Your part makes an anchor winch's brake tighten itself. A wheel turns freely on a 12 mm shaft, turned to 11.9 mm for clearance; when torque drives it one way, your collar must push it along the shaft against a friction lining (mean radius 16 mm, friction about 0.3) with at least 120 N per N m, and let go when the torque reverses. With no load the collar must catch the wheel within a quarter turn and be driven by it. The wheel's hub gets the same end face as yours, so its form is free.

From the shaft's shoulder: the wheel's plain hub ends at 21 mm, the shaft's round part at 27 mm, and its M10 thread starts at 30 mm. Flats 10.2 mm apart run along the round part only. A lock nut, 16 mm across its flats, backs the collar and must be able to follow at least 1 mm of lining wear. Torque 4.2 N m; salt air; 10,000 a year.

Three equal ramps push evenly round the shaft. Each rises 2.5 mm in 120°, a lead of 7.5 mm, on a 19 mm hub. At the mean radius of about 7.75 mm that is a slope of 9°.

With friction of 0.12 (7°) on the ramps, each newton of clamp takes about 2.2 N mm there and 4.8 N mm at the lining, so 1 N m gives roughly 140 N. The slope is steeper than the friction angle, so the ramps themselves don't jam, but they push back with only about 0.3 N mm per newton against the lining's 4.8 N mm. The wheel therefore lets go once the reversed torque reaches about two thirds of the torque that tightened it. Both figures want a test.

Each ramp ends in a step, which catches the wheel when there is no load. The crests are cut 0.2 mm short, so they aren't sharp.

Behind the ramps the body is 7.5 mm long. It ends about 31.5 mm from the shoulder, which leaves the nut 1.5 mm of thread to follow the wear. Flats in the bore carry the torque. The collar is pressed with its ramps formed by the punch, sintered, hardened and zinc flake coated.

The part in FreeCAD (millimetres):

```python
"""Cam collar. z = 0 is the face against the nut, about 31.5 mm from the shaft's shoulder; z runs toward the shoulder."""

import FreeCAD as App
import Part
from FreeCAD import Vector

SHAFT_D = 12
FLATS = 10.2
COLLAR_L = 7.5
CAM_D = 19
CAM_RAMPS = 3
CAM_RISE = 2.5
CAM_LAND = 0.2
CAM_LEAD = CAM_RAMPS * CAM_RISE


def flatted_bore(length):
    width = FLATS + 0.05
    depth = SHAFT_D + 1
    flats = Part.makeBox(width, depth, length, Vector(-width / 2, -depth / 2, 0))
    return Part.makeCylinder(SHAFT_D / 2, length).common(flats)


def face_cam(base):
    """A hub that ends in right-handed ramps, which rise from base to a step each."""
    helix = Part.makeHelix(CAM_LEAD, CAM_RISE, CAM_D / 2)
    helix.translate(Vector(0, 0, base))
    r_in = CAM_D / 2 - 5.5
    r_out = CAM_D / 2 + 1.5
    top = base + CAM_RISE + 1
    profile = Part.makePolygon([
        Vector(r_in, 0, base),
        Vector(r_out, 0, base),
        Vector(r_out, 0, top),
        Vector(r_in, 0, top),
        Vector(r_in, 0, base),
    ])
    gap = helix.makePipeShell([profile], True, True)
    hub = Part.makeCylinder(CAM_D / 2, base + CAM_RISE - CAM_LAND)
    for k in range(CAM_RAMPS):
        hub = hub.cut(gap.rotated(Vector(0, 0, 0), Vector(0, 0, 1), k * 360 / CAM_RAMPS))
    return hub


result = face_cam(COLLAR_L).cut(flatted_bore(COLLAR_L + CAM_RISE))
Part.show(result)
```
